An air cylinder brakes its load by trapping air, and this needle sets how fast that air escapes. The setter turns it with a screwdriver: shut at one end of its travel, about 4 mm² open three turns later.

It sits in a stepped bore in the cap. Depths from the cap's side face:
- 1.6 to 2 mm: a retaining ring with a 5.5 mm hole, which must stop the needle at three turns
- 2.6 to 9 mm: bore of 8 mm, sealed by a 5.5 x 1.5 mm O-ring on the needle
- 9 to 17.7 mm: thread M6 x 0.5
- to 20 mm: bore of 5.5 mm, which the trapped air enters at 17.5 mm
- 20 mm: the sharp edge of a 3 mm hole, the seat

Peaks of 15 bar push the needle outward with 75 N. It must hold its setting by itself. Air is dry; 20,000 needles a year.

Three turns of a 0.5 mm pitch are 1.5 mm of travel. Shut, the slotted end therefore lies 3.5 mm deep, 1.5 mm below the ring, and the seat is 16.5 mm further in. That fixes the length at 17.75 mm, with the middle of the cone on the seat.

The cone narrows from 4 to 2 mm over 2.5 mm. Fully open, its tip stands 0.25 mm above the seat, and the gap is π x (1.0 + 1.5) x 0.56 = 4.4 mm².

I turn it from free-cutting C360 brass. The head is 7.88 mm across, loose in its bore because the thread does the guiding. A 5.6 mm groove squeezes the O-ring by 20%, which seals the needle and holds its setting by friction. Fully open, 5.9 mm of full thread still carries the 75 N. A 1 mm relief behind the thread lets the tool run out. The 1 mm screwdriver slot is reached through the ring.

The model, in OpenSCAD:

```openscad
// Needle.

$fn = 96;

PLAY = 0.06;  // off the diameter of what slides or slips in
EDGE = 0.5;  // chamfer on turned edges
RING_DEPTH = 2;
NEEDLE_D = 8;
NEEDLE_M = 6;
NEEDLE_PITCH = 0.5;
SEAT_D = 3;
SEAT_DEPTH = 20;
NEEDLE_TURNS = 3;
NEEDLE_HEAD_L = 4.7;
NEEDLE_RELIEF_D = 5.2;
NEEDLE_RELIEF_L = 1;
NEEDLE_THREAD_L = 7.7;
// O-ring 5.5 x 1.5
NEEDLE_GROOVE_D = 5.6;
NEEDLE_GROOVE_W = 2;
NEEDLE_GROOVE_AT = 1.8;
STEM_D = 4;
CONE_L = 2.5;
SLOT_W = 1;
SLOT_DEPTH = 1.2;
NEEDLE_THREAD_AT = NEEDLE_HEAD_L + NEEDLE_RELIEF_L;
NEEDLE_THREAD_END = NEEDLE_THREAD_AT + NEEDLE_THREAD_L;
NEEDLE_L = SEAT_DEPTH - RING_DEPTH - NEEDLE_TURNS * NEEDLE_PITCH + CONE_L / 2;
eps = 0.01;

// The half section of a plain ring or groove, from z up.
module band(inner, outer, z, width) {
    translate([inner / 2, z])
        square([(outer - inner) / 2, width]);
}

// From the tip to the slotted end at z = 0; the middle of the cone meets the seat.
module needle_outline() {
    r = NEEDLE_D / 2 - PLAY;  // the head has twice the play, as the thread guides it
    m = NEEDLE_M / 2;
    polygon([
        [0, -NEEDLE_L],
        [SEAT_D - STEM_D / 2, -NEEDLE_L],
        [STEM_D / 2, CONE_L - NEEDLE_L],
        [STEM_D / 2, -NEEDLE_THREAD_END],
        [m - EDGE, -NEEDLE_THREAD_END],
        [m, EDGE - NEEDLE_THREAD_END],
        [m, -NEEDLE_HEAD_L],
        [r, -NEEDLE_HEAD_L],
        [r, 0],
        [0, 0]
    ]);
}

difference() {
    rotate_extrude()
        difference() {
            needle_outline();
            band(NEEDLE_GROOVE_D, NEEDLE_D, -NEEDLE_GROOVE_AT - NEEDLE_GROOVE_W, NEEDLE_GROOVE_W);
            band(NEEDLE_RELIEF_D, NEEDLE_D, -NEEDLE_THREAD_AT, NEEDLE_RELIEF_L);
        }
    translate([-NEEDLE_D / 2, -SLOT_W / 2, -SLOT_DEPTH])
        cube([NEEDLE_D, SLOT_W, SLOT_DEPTH + eps]);
}
```
